Body of an oil-sealed vane vacuum pump. Datum: shaft axis and front face; x right, y back, z up, in mm.

- Steel rotor, 83.92 diameter, 113.92 long, 0.08 end float. Vane tips sweep a 100 circle centred at x 8.
- Behind the rotor: needle cup 32 × 20, shaft seal 40 × 7. Motor at y 150: spigot 95, four M6 on a 154 circle.
- Front cover: four M6, 69 from the bore's centre; 6 mm dowels at z ±69; O-ring 118 × 2.
- Inlet plate at z 84: M6 at x −78 and 4, y 40 and 113. Lifting post M8 at x 1, y 128, pulling 450 N.
- Oil casing at x −95: M8 studs at y 22 and 163, z ±70; oil feed at y 135, z −70, oil return at y 29, z 2.
- Inlet valve above the stator: 3 mm stem at x −37, y 100, down to z 66.2 when open; spring 17 across.
- Front foot M8 at x 28, y 37, z −86. Earth bond M5 at x −50, y 143, z 84.
- Fan cowl round the ribs, from the front back to y 50; inside, 171.6 across at y 0 and 173.3 at its end. It is notched for the inlet block, casing flange, front foot and ballast pad, which reach outside it.
- Three exhaust reeds, 17 wide, pitch 20, on the left.
- Ballast valve M16 × 1.5 at x 55, y 77, z 78.
- Vacuum inside, 75 °C, fan air from the front. 3,000 a year.

Grey iron is chosen because it grows almost as the steel rotor does. Aluminium would add about 0.07 mm of end float over 114 mm and 55 K. Iron also gives a good ground running face.

It is sand cast, parted at the bore's floor with 1° draft, then milled and ground. The bore is blind, so the floor is one piece with the wall and only the front needs a cover joint. It is 100 mm across and 114 deep, 8 mm right of the shaft, which leaves 0.04 mm to the rotor on the left.

The barrel wall is 15 to 17 mm thick, but about 10 at the reed seat. Eight ribs, 11 mm thick at the bore's floor and 7 at the front, run along the air's path. Three pockets, 14 mm wide and 5 deep, lead from the bore to the 12 mm outlets, so the rotor doesn't mask them. A groove below the rear seal lets any leakage drip out before it reaches the motor.

CAD program (build123d, mm):

```python
"""Stator. Here y counts from 103 mm ahead of the front face: take 103 off for the brief's y."""

from math import cos, radians, sin, sqrt, tan
from build123d import *

FACE_Y = 103
FLOOR_Y = 217
MOTOR_Y = 253
SAND_DRAFT = 1
STOCK = 2.5
GASKET_GAP = 0.9
PITCH = {3: 0.5, 5: 0.8, 6: 1, 8: 1.25, 10: 1.5}
BORE = 100
ECCENTRIC = 8
BEARING_D = 32
LIP_SEAL_D = 40
LIP_SEAL_W = 7
BEARING_SEAT, LEAD_IN, LEAD_ANGLE = BEARING_D - 0.02, 1, 30  # the middle of N6
BARREL_R, RING_R, RIB_R, RIB_T, RIB_ANGLES = 67, 85, 84.5, 11, (70, 16, 2.5, -11, -24.5, -57, -88, -101)  # no finger passes between ribs and cowl
BLOCK_Y, PAD_Z, PAD_X, SOLE_Z = 136, 84, 17, -86
RING_BEVEL = 1  # cast on the motor ring's front edge, which no cutter reaches between the ribs
FLANGE_X, FLANGE_BACK, FLANGE_YS = -95, -84, (115, 277)
STUDS = [(y, z) for y in (125, 266) for z in (-70, 70)]
FRONT_FOOT, FOOT_RIB_Y, FOOT_RIB_W, FOOT_TAPPED = (28, 140), 128, 24, 18
COVER_SCREWS = [(ECCENTRIC + 69 * cos(radians(a)), 69 * sin(radians(a))) for a in (35, 135, 225, 315)]
DOWELS = [(0, 69), (0, -69)]
DOWEL_D = 6
DOWEL_SUNK = 10
EAR_R = 9
COVER_RING, GROOVE_W, GROOVE_DEEP = 118, 3, 1.5  # O-ring 118 x 2
PORT, PORT_D, PORT_END = (-26, 166), 24, 20  # inlet port
CRESCENT_D, CRESCENT_W, CRESCENT_OFFSET, CRESCENT_ANGLE = 70, 20, 25, 110  # keeps the inlet open for 118 degrees
PLENUM_Y, PLENUM_Z, PLENUM_SIZE = 182, -7, (76, 108)
SEAT_X, SEAT_Z, SEAT_SIZE, SEAT_R = -52, -31, (64, 56), 9  # reed seat
OUTLET_D, OUTLET_Z, OUTLET_PITCH, REED_Z = 12, -16, 20, -50
OUTLETS = [(PLENUM_Y + k * OUTLET_PITCH, OUTLET_Z) for k in (-1, 0, 1)]
POCKET_D, POCKET_W, POCKET_OFFSET, POCKET_ANGLE = 40, 14, 35, -150  # a pocket in the bore leads to each outlet
REED_SCREWS = [(PLENUM_Y + k * OUTLET_PITCH, REED_Z) for k in (-0.5, 0.5)]
FEED_WAY, RETURN_WAY = [(238, -70), (238, 0)], [(132, 2), (132, 48), (146, 62), (PORT[1], 62)]  # oil ways
WAY_W, WAY_DEEP, FEED_D, RETURN_D = 4, 3, 7, 5
SPIGOT_D, SPIGOT_H, TIE_R = 95, 3, 77  # motor register
WEEP_WAY = [(0, -LIP_SEAL_D / 2), (0, SOLE_Z)]  # what passes the rear seal drips out under the motor
TIES = [(TIE_R * cos(radians(a)), TIE_R * sin(radians(a))) for a in (45, 135, 225, 315)]
BALLAST, BALLAST_Z, BALLAST_PAD_Y, BALLAST_PAD_W, PLUG_Y = (55, 180), 78, 143, 32, 157
BALLAST_THREAD, CHECK_FLOOR, CHECK_HOLE, LINK_Z = (16, 1.5), 13.5, 11, 58
GALLERY_R = 55.5
GALLERY_D = 4.8
GALLERY = (BALLAST[0], sqrt(GALLERY_R**2 - (BALLAST[0] - ECCENTRIC) ** 2))
BOND = (-50, 246)  # earth bond of the pump's body
INLET = (-37, 188)
INLET_T = 5
INLET_Z = PAD_Z + GASKET_GAP
INLET_SCREWS, POST_AT = [(x, y) for x in (-41, 41) for y in (-45, 28)], (38, 43)  # the post's stud goes through the plate into the stator
POST = (INLET[0] + POST_AT[0], INLET[1] + POST_AT[1])
POST_STUD = 18
NECK_Y = 15
NECK_Z = 32
NIPPLE_L = 13
DISC_T = 0.8
STEM_L = 30
DISC_TRAVEL = 6
FACING_T = 1
FACING_SQUEEZE = 0.1
DISC_Z = INLET_Z + NECK_Z - NIPPLE_L + FACING_SQUEEZE - FACING_T - DISC_T
GUIDE, GUIDE_D, GUIDE_Z, SPRING_SEAT, SPRING_SUNK = (INLET[0], INLET[1] + NECK_Y), 3.2, DISC_Z - STEM_L - DISC_TRAVEL, 17.5, 1.5
DRAIN_WAY = [RETURN_WAY[-1], (GUIDE[1], GUIDE_Z + 3)]  # empties the guide into the inlet port
UP, DOWN = (Align.CENTER, Align.CENTER, Align.MIN), (Align.CENTER, Align.CENTER, Align.MAX)


def front(y):
    """Plane across the shaft that looks forward: sketches are in (x, z)."""
    return Plane.XZ.offset(-y)


def level(z):
    return Plane.XY.offset(z)


def side(x):
    """Plane that looks to the right: sketches are in (y, z)."""
    return Plane.YZ.offset(x)


def polar(r, angle, x=0):
    return x + r * cos(radians(angle)), r * sin(radians(angle))


def slope(angle):
    return tan(radians(angle))


def holes(plane, places, d, depth):
    """Holes into the plane; a negative depth goes along its normal."""
    with Locations(plane), Locations(*places):
        Cylinder(d / 2, abs(depth), align=DOWN if depth > 0 else UP, mode=Mode.SUBTRACT)


def tapped(plane, places, d, depth):
    """Blind threads, with the tap drill's hole two pitches deeper."""
    holes(plane, places, d, depth)
    holes(plane, places, round(d - PITCH[d], 1), depth + 2 * PITCH[d] * (1 if depth > 0 else -1))


def lead_in(plane, d):
    """The chamfer at the mouth of a seat that goes into the plane."""
    with Locations(plane):
        Cone(d / 2 - LEAD_IN * slope(LEAD_ANGLE), d / 2 + LEAD_IN * slope(LEAD_ANGLE), 2 * LEAD_IN, align=DOWN, mode=Mode.SUBTRACT)


def cut_box(xs, ys, zs):
    with Locations((sum(xs) / 2, sum(ys) / 2, sum(zs) / 2)):
        Box(xs[1] - xs[0], ys[1] - ys[0], zs[1] - zs[0], mode=Mode.SUBTRACT)


def drafted(section, plane, height, draft):
    """A section raised from the plane, narrowing as it leaves it; a negative height goes behind the plane."""
    with BuildPart() as block:
        extrude(section, abs(height), dir=(0, 0, 1), taper=draft)
        if height < 0:
            mirror(about=Plane.XY, mode=Mode.REPLACE)
    return plane * block.part


def tapered(plane, at, size, r, height, draft):
    """A rounded block with draft."""
    with BuildSketch() as section, Locations(at):
        RectangleRounded(*size, r)
    return drafted(section.sketch, plane, height, draft)


def rounded(r, *corners):
    with BuildSketch() as section:
        Polygon(*corners, align=None)
        fillet(section.vertices(), r)
    return section.sketch


def ways(*lines, width=WAY_W):
    """Sketches oil ways through the points of each line."""
    for line in lines:
        for a, b in zip(line, line[1:]):
            SlotCenterPoint(((a[0] + b[0]) / 2, (a[1] + b[1]) / 2), b, width)


def plenum_core():
    return tapered(side(FLANGE_X - 5), (PLENUM_Y, PLENUM_Z), PLENUM_SIZE, 10, SEAT_X - STOCK - FLANGE_X + 5, 2)


def stator_casting():
    """Parted at the bore's floor; the faces that are machined carry stock."""
    left, top, sole = FLANGE_X - 4.5, PAD_Z + 4.5, SOLE_Z - 4.5
    x0, x1, foot = BALLAST[0] - BALLAST_PAD_W / 2, BALLAST[0] + BALLAST_PAD_W / 2, FRONT_FOOT[0]
    with BuildSketch() as barrel:
        with Locations((ECCENTRIC, 0)):
            Circle(BARREL_R)
        for angle in RIB_ANGLES:
            with Locations(polar(RIB_R - 20, angle)):
                SlotOverall(40, RIB_T, rotation=angle)
        with Locations(*COVER_SCREWS, *DOWELS):
            Circle(EAR_R)
        fillet(barrel.vertices().filter_by(lambda v: abs(Vector(v.X - ECCENTRIC, v.Y).length - BARREL_R) < 1e-3 and abs(v.Y) > 0.1), 1.5)
    block = rounded(4, (left, sole), (-32, sole), (-22, -40), (PAD_X + 3, 40), (PAD_X + 10, 76), (PAD_X - 1, top), (left, top))
    flange = rounded(4, (left, sole), (FLANGE_BACK + 4, sole), (FLANGE_BACK + 4, top), (left, top))
    pad = rounded(3, (x0, 20), (x1 - 6, 20), (x1, 60), (x1, BALLAST_Z + 4), (x0, BALLAST_Z + 4))
    rib = rounded(4, (foot - FOOT_RIB_W / 2, sole), (foot + FOOT_RIB_W / 2, sole), (foot + FOOT_RIB_W / 2 + 5, -64), (foot - FOOT_RIB_W / 2, -45))
    with BuildPart() as casting:
        add(drafted(barrel.sketch, front(FLOOR_Y), FLOOR_Y - FACE_Y + STOCK, SAND_DRAFT))
        with Locations(front(FLOOR_Y)):  # motor ring
            Cone(RING_R - (MOTOR_Y + STOCK - FLOOR_Y) * slope(SAND_DRAFT), RING_R, MOTOR_Y + STOCK - FLOOR_Y, align=DOWN)
            Cone(RING_R, RING_R - RING_BEVEL, RING_BEVEL, align=UP)
        for section, ends in ((block, (BLOCK_Y, MOTOR_Y + STOCK)), (flange, FLANGE_YS), (pad, (BALLAST_PAD_Y, FLOOR_Y + 6)), (rib, (FOOT_RIB_Y, FLOOR_Y + 6))):
            for y in ends:
                add(drafted(section, front(FLOOR_Y), FLOOR_Y - y, SAND_DRAFT))
        with Locations(front(FLOOR_Y - STOCK)), Locations((ECCENTRIC, 0)):
            Cone(BORE / 2 - 4.5, BORE / 2 - 2, FLOOR_Y - FACE_Y, align=UP, mode=Mode.SUBTRACT)
    return casting.part


far = (-150, 150)
with BuildPart() as stator:
    add(stator_casting())
    add(plenum_core(), mode=Mode.SUBTRACT)
    cut_box(far, (0, FACE_Y), far)
    cut_box((FLANGE_BACK, 150), (MOTOR_Y, 300), far)
    cut_box((FLANGE_BACK, FLANGE_BACK + 20), (0, BLOCK_Y - 1), far)
    cut_box((-150, FLANGE_X), (0, 300), far)
    cut_box(far, (0, 300), (PAD_Z, 150))
    cut_box(far, (0, 300), (-150, SOLE_Z))
    cut_box((BALLAST[0] - 20, 150), (0, 300), (BALLAST_Z, 150))
    # bore, bearing, seal and motor register
    holes(front(FACE_Y), [(ECCENTRIC, 0)], BORE, FLOOR_Y - FACE_Y)
    holes(front(FLOOR_Y), [(0, 0)], BEARING_SEAT, MOTOR_Y - FLOOR_Y)
    holes(front(MOTOR_Y), [(0, 0)], LIP_SEAL_D, -SPIGOT_H - LIP_SEAL_W - 0.5)
    holes(front(MOTOR_Y), [(0, 0)], SPIGOT_D, -SPIGOT_H)
    lead_in(front(MOTOR_Y - SPIGOT_H).reverse(), LIP_SEAL_D)
    lead_in(front(MOTOR_Y - SPIGOT_H - LIP_SEAL_W - 0.5).reverse(), BEARING_SEAT)
    with BuildSketch(front(MOTOR_Y)):
        ways(WEEP_WAY)
    extrude(amount=SPIGOT_H + LEAD_IN, mode=Mode.SUBTRACT)
    tapped(front(MOTOR_Y), TIES, 6, -15)
    with BuildSketch(front(FACE_Y)), Locations((ECCENTRIC, 0)):
        Circle(COVER_RING / 2 + GROOVE_W)
        Circle(COVER_RING / 2, mode=Mode.SUBTRACT)
    extrude(amount=-GROOVE_DEEP, mode=Mode.SUBTRACT)
    tapped(front(FACE_Y), COVER_SCREWS, 6, 16)
    holes(front(FACE_Y), DOWELS, DOWEL_D, DOWEL_SUNK)
    holes(front(FACE_Y), DOWELS, DOWEL_D - 0.2, DOWEL_SUNK + 1)
    # inlet
    holes(level(PAD_Z), [PORT], PORT_D, PAD_Z - PORT_END)
    holes(front(PORT[1] - CRESCENT_W / 2), [polar(CRESCENT_OFFSET, CRESCENT_ANGLE, ECCENTRIC)], CRESCENT_D, CRESCENT_W)
    holes(level(PAD_Z), [GUIDE], GUIDE_D, PAD_Z - GUIDE_Z)
    holes(level(PAD_Z), [GUIDE], SPRING_SEAT, SPRING_SUNK)
    tapped(level(PAD_Z), [(INLET[0] + x, INLET[1] + y) for x, y in INLET_SCREWS], 6, 13)
    tapped(level(PAD_Z), [POST], 8, POST_STUD - INLET_T + 2)
    tapped(level(PAD_Z), [BOND], 5, 11)
    tapped(level(SOLE_Z), [FRONT_FOOT], 8, -FOOT_TAPPED)
    # exhaust and oil ways
    add(tapered(side(FLANGE_X), (PLENUM_Y, SEAT_Z), SEAT_SIZE, SEAT_R, SEAT_X - FLANGE_X, 0), mode=Mode.SUBTRACT)
    holes(side(SEAT_X), OUTLETS, OUTLET_D, -20)
    for y, _ in OUTLETS:
        holes(front(y - POCKET_W / 2), [polar(POCKET_OFFSET, POCKET_ANGLE, ECCENTRIC)], POCKET_D, POCKET_W)
    tapped(side(SEAT_X), REED_SCREWS, 5, -12)
    holes(side(FLANGE_X), STUDS, 9, FLANGE_X - FLANGE_BACK)
    holes(side(FLANGE_X), FEED_WAY[-1:], FEED_D, FLANGE_X + 12)
    holes(side(FLANGE_X), RETURN_WAY[-1:], RETURN_D, FLANGE_X - PORT[0] + 9)
    holes(side(FLANGE_X), DRAIN_WAY[-1:], RETURN_D, FLANGE_X - GUIDE[0])
    with BuildSketch(side(FLANGE_X)):
        ways(FEED_WAY, RETURN_WAY, DRAIN_WAY)
    extrude(amount=WAY_DEEP, mode=Mode.SUBTRACT)
    # gas ballast: valve seat, link, riser under the plug, gallery to the front face
    holes(level(BALLAST_Z), [BALLAST], BALLAST_THREAD[0] + 5, GROOVE_DEEP)
    holes(level(BALLAST_Z), [BALLAST], BALLAST_THREAD[0], CHECK_FLOOR - 1.5 * BALLAST_THREAD[1])
    holes(level(BALLAST_Z), [BALLAST], BALLAST_THREAD[0] - BALLAST_THREAD[1], CHECK_FLOOR)
    holes(level(BALLAST_Z), [BALLAST], CHECK_HOLE, BALLAST_Z - LINK_Z + 4.5)
    holes(front(BALLAST_PAD_Y), [(BALLAST[0], LINK_Z)], 6.8, BALLAST[1] - BALLAST_PAD_Y - 4)
    holes(front(BALLAST_PAD_Y), [(BALLAST[0], LINK_Z)], 8, 9)
    holes(level(BALLAST_Z), [(BALLAST[0], PLUG_Y)], 6, 11)
    holes(level(BALLAST_Z), [(BALLAST[0], PLUG_Y)], 5, BALLAST_Z - GALLERY[1] + 2)
    holes(front(FACE_Y), [GALLERY], GALLERY_D, PLUG_Y - FACE_Y)

result = stator.part
```
